Each stator tooth of a motor carries a coil, needle-wound in place. This part guides the wire over the tooth's end; the same piece must serve both ends. x runs outward from the motor's axis along the tooth, z up from the steel.

- Tooth: 7 mm wide, x 27.9 to 40.6, next tooth at 30°; a 2 mm hole in the steel at x 42.4.
- Rotor space: below x 26.8.
- Slot liners: 0.25 mm film along the slots' walls, in place before this part; they stand 2 mm out of the steel.
- Coil: 42 turns of 0.85 mm wire, 2.5 mm thick at the inside and 5.7 mm at the outside.
- A slot closure 0.5 mm thick slides in later at x 28.15, beside the tooth.
- Two knurled 1.2 mm pins at x 42.1, y ±3, each wrapped twice with wire.
- A circuit board rests at z 10.5 and is soldered to the pins.
- Room: z 11, radius 44.4.
- 155 °C, potted in epoxy.
- 96,000 a year.

Thin cheeks, heat and solder call for glass-filled PPS; 96,000 a year pays for a mould. The mould parts on the face that lies on the steel, so all cheeks draw upward with 0.5° of draft.

A saddle 2.5 mm high with R1.5 edges bends the wire gently over the tooth. The inner cheek is 5.5 mm high and 0.95 mm thick, from x 26.95, just clear of the rotor space. A guide only 3 mm wide backs it, which leaves room for the slot closure at both sides. The closure reaches x 28.65, so the guide runs out to x 28.7: against one that ended at x 28.4, the first turn would stand 0.25 mm in the closure's way. Draft takes 0.03 mm off the guide where that turn touches it, which leaves the closure 0.02 mm. The R0.3 fillet at the guide's foot lies clear of the wire, whose radius is 0.425 mm.

The outer cheek is 18 mm wide and 10.5 mm high, and the board rests on it. Behind it a block 8 mm high grips the pins over 3.8 mm. The 2.5 mm between block and board hold two wraps of wire; a gap in the cheek lets the coil's ends through.

A 1.9 mm peg in the steel's hole places the piece, and the slot liners' edges, close on both sides of the saddle, keep it from turning on the peg until the coil traps it.

The model, in build123d:

```python
"""Tooth insulator. It sits on the end of a tooth that lies along x. The coil is wound between its cheeks; the ring board rests on the outer one, over the block for the terminal pins."""

from build123d import *

TOOTH_W = 7
SHOE_BACK = 27.9
YOKE = 40.6
PEG_D = 1.9
PEG_L = 2.5
PEG_AT = 42.4
LINER_T = 0.25
WEDGE_T = 0.5
WEDGE_PLAY = 0.05
SADDLE_H, SADDLE_R, INSULATOR_R, INSULATOR_DRAFT = 2.5, 1.5, 0.3, 0.5
INNER_CHEEK, OUTER_CHEEK, TERMINAL_BLOCK = (0.95, 11, 5.5), (1.4, 18, 10.5), (3.1, 10, 8)  # thick, wide, high
COIL_X = (SHOE_BACK + LINER_T + WEDGE_T + WEDGE_PLAY, YOKE - LINER_T)
TERMINAL_D = 1.2
TERMINAL_GRIP = 3.8
TERMINAL_PRESS = 0.08
TERMINALS = [(42.1, -3), (42.1, 3)]  # start and finish of a coil
ON_FLOOR = (Align.CENTER, Align.CENTER, Align.MIN)
OUTWARD = (Align.MIN, Align.CENTER)

# The guide reaches to the coil's first turn, and keeps it out of the slot closure's way
inner, guide = SHOE_BACK - INNER_CHEEK[0], (COIL_X[0] - SHOE_BACK + INNER_CHEEK[0], TOOTH_W - 2 * SADDLE_R - 1, INNER_CHEEK[2])
with BuildPart() as insulator:
    for x, (thick, wide, high) in ((inner, INNER_CHEEK), (inner, guide), (YOKE, OUTER_CHEEK), (YOKE, TERMINAL_BLOCK)):
        with BuildSketch():
            with Locations((x, 0)):
                Rectangle(thick, wide, align=OUTWARD)
        extrude(amount=high, taper=INSULATOR_DRAFT)
    with Locations((YOKE, 0, TERMINAL_BLOCK[2])):
        Box(2 * TERMINAL_BLOCK[0], TERMINAL_BLOCK[1] - 0.6, OUTER_CHEEK[2], align=ON_FLOOR, mode=Mode.SUBTRACT)
    with BuildSketch(Plane.YZ.offset(inner + INNER_CHEEK[0] / 2)) as saddle:
        Rectangle(TOOTH_W, SADDLE_H, align=(Align.CENTER, Align.MIN))
        fillet(saddle.vertices().group_by(Axis.Y)[-1], SADDLE_R)
    extrude(amount=YOKE - inner)
    fillet([e for e in insulator.edges() if e.is_interior], INSULATOR_R)
    with Locations(*[(x, y, TERMINAL_BLOCK[2]) for x, y in TERMINALS]):
        Cylinder((TERMINAL_D - TERMINAL_PRESS) / 2, TERMINAL_GRIP, align=(Align.CENTER, Align.CENTER, Align.MAX), mode=Mode.SUBTRACT)
    with Locations((PEG_AT, 0)):
        Cone(PEG_D / 2 - 0.05, PEG_D / 2, PEG_L, align=(Align.CENTER, Align.CENTER, Align.MAX))

result = insulator.part
```
